A massage chair's hand switch and USB lead need a home when they're not in use. Design the open-topped holder that hangs beside the seat on the right.

It has to take a 68 × 27 × 19 mm switch, a 40 × 16 × 8 mm plug and 1.2 m of 3.5 mm cord, all under 0.1 kg, and let a hand lift them out. It hangs on a cloth strap 106 mm wide, which lies against the holder's inner side for the top 28 mm. Measured outward from the strap's outer face, the armrest's edge is at 38 mm; stay inside it so that nothing catches on a desk. A finger control moves just inboard, so there should be nothing hard or sharp on that side.

Our upholsterers can sew simple edge seams but can't piece together shaped panels. We'll make 20,000 a year.

Soft cloth suits a place next to a moving hand control. Since shaped panels can't be pieced together, the pouch is one flat rectangle of polyester cloth, 1 mm thick and about 160 × 270 mm, folded at the bottom. A straight seam with a 10 mm allowance closes each end, and a short one, about 25 mm long, squares each bottom corner, so none of these lies on the side towards the hand control. The top edge is turned in by 9 mm and stitched down as a hem. One more row of stitches joins the inner wall to the strap. Drawing the cloth over a mandrel would not work: 112 mm deep behind a 28 mm mouth, it would have to stretch to about eleven times its area or gather in folds. The program shows the sewn shape without its seams or the hem's inner layer.

Inside it is 113 mm wide, 28 mm from inner to outer wall and 112 mm deep. The 68 mm switch lies across the bottom and takes 27 mm of the depth. The plug lies on top of it, and the cord coils above in about five turns, roughly 24 mm thick.

The inner wall is flat against the strap and slightly wider than it. The outer wall draws in towards the bottom, where the corners are rounded by 7 mm. A 9 mm band round the mouth steps out by one cloth thickness. At its thickest the pouch stands 31 mm out from the strap, 7 mm inside the armrest's edge.

CAD program (FreeCAD, mm):

```python
"""Pouch."""

import math

import FreeCAD as App
import Part
from FreeCAD import Vector

CLOTH = 1
POUCH_W = 113
POUCH_T = 28
POUCH_H = 112
POUCH_HEM = 9


def rounded_polygon(corners):
    """A closed wire through (point, radius) corners; radius 0 leaves one sharp."""
    points = [point for point, radius in corners]
    starts = []
    ends = []
    arcs = []
    for i, (point, radius) in enumerate(corners):
        if radius == 0:
            starts.append(point)
            ends.append(point)
            arcs.append(None)
            continue
        back = (points[i - 1] - point).normalize()
        ahead = (points[(i + 1) % len(points)] - point).normalize()
        half = back.getAngle(ahead) / 2
        reach = radius / math.tan(half)
        start = point + back * reach
        end = point + ahead * reach
        middle = point + (back + ahead).normalize() * (radius / math.sin(half) - radius)
        starts.append(start)
        ends.append(end)
        arcs.append(Part.Arc(start, middle, end).toShape())

    edges = []
    for i, arc in enumerate(arcs):
        if arc is not None:
            edges.append(arc)
        edges.append(Part.LineSegment(ends[i], starts[(i + 1) % len(starts)]).toShape())
    return Part.Wire(edges)


def tapered_slab(half_x, half_y, radius, height, taper):
    """A slab with round corners, centred on z = 0, that narrows upwards."""
    inset = height * math.tan(math.radians(taper))
    cx = half_x - radius
    cy = half_y - radius
    across = Part.Face(Part.makePolygon([
        Vector(-cx, -half_y, 0),
        Vector(-cx, half_y, 0),
        Vector(-cx, half_y - inset, height),
        Vector(-cx, -half_y + inset, height),
        Vector(-cx, -half_y, 0),
    ])).extrude(Vector(2 * cx, 0, 0))
    along = Part.Face(Part.makePolygon([
        Vector(-half_x, -cy, 0),
        Vector(half_x, -cy, 0),
        Vector(half_x - inset, -cy, height),
        Vector(-half_x + inset, -cy, height),
        Vector(-half_x, -cy, 0),
    ])).extrude(Vector(0, 2 * cy, 0))

    corners = []
    for x, y, turn in ((cx, cy, 0), (-cx, cy, 90), (-cx, -cy, 180), (cx, -cy, 270)):
        centre = Vector(x, y, 0)
        corner = Part.makeCone(radius, radius - inset, height, centre, Vector(0, 0, 1), 90)
        corner.rotate(centre, Vector(0, 0, 1), turn)
        corners.append(corner)
    return across.multiFuse([along] + corners).removeSplitter()


def pouch_form(swell=0):
    """The inside of the pouch, mouth down on z = 0; its belly is towards +x."""
    x = POUCH_T / 2 + swell
    y = POUCH_W / 2 + swell
    top = POUCH_H + swell
    profile = rounded_polygon([
        (Vector(-x, -y, 0), 0),
        (Vector(x, -y, 0), 0),
        (Vector(x, -y, 0.7 * POUCH_H), 120 + swell),
        (Vector(x - 3, -y, top), 7 + swell),
        (Vector(-x, -y, top), 7 + swell),
    ])
    form = Part.Face(profile).extrude(Vector(0, 2 * y, 0))
    rims = [
        e for e in form.Edges
        if abs(abs(e.CenterOfMass.y) - y) < 1e-4 and e.CenterOfMass.z > 1e-4
    ]
    form = form.makeFillet(6 + swell, rims)

    mouth_x = x + CLOTH / 2
    mouth_y = y + CLOTH
    hem = Part.makeBox(
        2 * mouth_x, 2 * mouth_y, POUCH_HEM, Vector(CLOTH / 2 - mouth_x, -mouth_y, 0)
    )  # round its mouth
    uprights = [e for e in hem.Edges if abs(e.CenterOfMass.z - POUCH_HEM / 2) < 1e-4]
    hem = hem.makeFillet(5 + swell, uprights)
    slope = tapered_slab(mouth_x, mouth_y, 5 + swell, 3 * CLOTH, 30)
    slope.translate(Vector(CLOTH / 2, 0, POUCH_HEM))
    return form.fuse(hem).fuse(slope).removeSplitter()


pouch = pouch_form(CLOTH).cut(pouch_form()).removeSplitter()

result = pouch
Part.show(result)
```
